Where the motor cable enters a 400 V switch box, a clamp must hold its sheath, so that a pull or twist does not reach the terminals. Datum: the cable's axis, with y = 0 at the middle of the saddle.

- Rubber-sheathed cable, 13.3 mm across, with some variation.
- The box has a saddle under the cable, 2 mm thick, with a trough 11.5 mm across round the same axis.
- A boss about 6 mm across stands 13 mm to each side, its top 1 mm below the axis, with a pilot for a 2.9 x 13 mm tapping screw.
- Along the cable, a grommet begins at y = 4.2 mm, and the sheath ends at y = -5.5 mm.
- The clamp goes on from above, with the cable in place.
- Live tabs are near: it must insulate and be self-extinguishing.
- 50,000 a year.

A clamp that landed on its bosses would grip a thick cable and leave a thin one loose. This one bears on the sheath alone. Its feet stand 1.5 mm above the bosses, and the screws can take up that distance.

The arch has the cable's own radius, 6.65 mm, with two teeth that stand 0.9 mm inward. They lie 2.2 mm to either side of the saddle's middle, so the saddle pushes the sheath up between them and the cable cannot slide straight through.

The clamp is a beam loaded in the middle and held 26 mm apart, so I mould it in glass-filled PA6, V0, with 3 mm in arch and feet. The screws still have 13 - 3 - 1.5 = 8.5 mm in the bosses. At 6.6 mm wide it stays clear of the grommet. All its faces draw in one direction, so a plain two-part mould makes it.

The model, in OpenSCAD:

```openscad
// Cable clamp. It bears on the sheath and stands clear of its bosses, so that the screws can take up.

$fn = 96;

CLEAR = 3.2;
CABLE_D = 13.3;
CABLE_Z = 17;
CLAMP_SPAN = 26;
CLAMP_T = 3;
CLAMP_BORE = 11.5;
TOOTH_Y = 2.2;
CLAMP_Z = CABLE_Z + 0.5;
CLAMP_SCREWS = [for (i = [-1, 1]) i * CLAMP_SPAN / 2];

// A rounded rectangle at z0, narrowing by the draft toward z1.
module block(w, h, r, z0, z1, taper) {
    hull()
        for (x = [-1, 1], y = [-1, 1])
            translate([x * (w / 2 - r), y * (h / 2 - r), z0])
                cylinder(h = z1 - z0, r1 = r, r2 = r - (z1 - z0) * tan(taper));
}

module hole(d, z0, z1) {
    translate([0, 0, z0])
        cylinder(h = z1 - z0, d = d);
}

// The cable's room in the clamp, with a tooth on each side of the saddle.
module clamp_throat() {
    r = CABLE_D / 2;
    tip = CLAMP_BORE / 2;
    side = [
        [r, TOOTH_Y - 0.9], [tip, TOOTH_Y - 0.3], [tip, TOOTH_Y + 0.3],
        [r, TOOTH_Y + 0.9], [r, CLAMP_SPAN], [0, CLAMP_SPAN]
    ];
    rotate([90, 0, 0])
        rotate_extrude()
            polygon(concat(side, [for (i = [len(side) - 1 : -1 : 0]) [side[i][0], -side[i][1]]]));
}

difference() {
    intersection() {
        rotate([90, 0, 0])
            linear_extrude(height = 8, center = true) {
                circle(r = CABLE_D / 2 + CLAMP_T);
                square([CLAMP_SPAN + 7, 2 * (CLAMP_Z - CABLE_Z + CLAMP_T)], center = true);
            }
        block(CLAMP_SPAN + 6.6, 6.6, 3, CLAMP_Z - CABLE_Z, CABLE_D, taper = 1);
    }
    clamp_throat();
    for (x = CLAMP_SCREWS)
        translate([x, 0, 0])
            hole(CLEAR, 0, CABLE_D);
}
```
